An M12 proximity sensor marks the zero position of a robot's turntable. It needs a holder.

Put the datum on the sensor's upright axis, level with the top face of the lift frame, with x to the right and y to the rear. The frame is a 20 mm steel plate whose edge lies 23 to 28 mm behind the axis, so the sensor hangs free in front of it. The sensor is 78 mm long, weighs 40 g and comes with two nuts, 18 mm across flats. Its face must be adjustable in height to about 0.2 mm.

Gear teeth sweep a circle of 213 mm radius about x 183, y 190, just above the frame. The turntable runs 32 mm above it.

The frame shakes when the robot crosses floor joints, and the reading must not drift. 300 a year.

The sensor only has to be held out past an edge, so a flat plate on the frame's top face is enough. It is laser-cut from 3 mm DC01 and powder-coated, with no bends.

It measures 36 × 59 mm. The sensor passes through a 12.4 mm hole and is clamped by its own nuts, one above and one below, which also set its height. There are 13 mm from the hole's centre to the front edge, so the nuts, 10.4 mm to their corners, sit fully on the plate.

Two 5.5 mm holes, 20 mm apart and 37 mm behind the sensor, take M5 screws into the frame, 10 to 13 mm in from its edge. Two screws keep the plate from swinging round. The free length is under 30 mm, which is stiff for a 40 g sensor.

The rear corner nearest the gear stays more than 5 mm from the teeth. All corners are rounded by 6 mm.

The part in build123d (millimetres):

```python
"""Sensor bracket."""

from build123d import *

ZERO_REACH = 37
ZERO_PITCH = 20
SHEET_T = 3
CLEAR = {3: 3.4, 4: 4.5, 5: 5.5, 6: 6.6, 8: 9, 10: 11}
SIDES = (-1, 1)
UNDER = (Align.CENTER, Align.CENTER, Align.MAX)


def pair(w, h, about=(0, 0)):
    return [(about[0] + s * w / 2, about[1] + s * h / 2) for s in SIDES]


def drill(points, d, top, depth, plane=Plane.XY, tip=False):
    """Holes in the part being built, from the height top of that plane down; tip leaves the drill's cone."""
    with Locations(plane.offset(top)), Locations(*points):
        Cylinder(d / 2, depth, align=UNDER, mode=Mode.SUBTRACT)
        if tip:
            with Locations((0, 0, -depth)):
                Cone(0, d / 2, 0.3 * d, align=UNDER, mode=Mode.SUBTRACT)


def block(size, at=(0, 0, 0), corner=0, mode=Mode.ADD):
    """A box that stands at that place in the part being built, with round upright corners."""
    solid = Solid.make_box(*size, Plane((at[0] - size[0] / 2, at[1] - size[1] / 2, at[2])))
    add(solid.fillet(corner, solid.edges().filter_by(Axis.Z)) if corner else solid, mode=mode)


with BuildPart() as bracket:
    block((ZERO_PITCH + 16, ZERO_REACH + 22, SHEET_T), (0, ZERO_REACH / 2 - 2, 0), 6)
    drill([(0, 0)], 12.4, SHEET_T, SHEET_T)
    drill(pair(ZERO_PITCH, 0, (0, ZERO_REACH)), CLEAR[5], SHEET_T, SHEET_T)

result = bracket.part
```
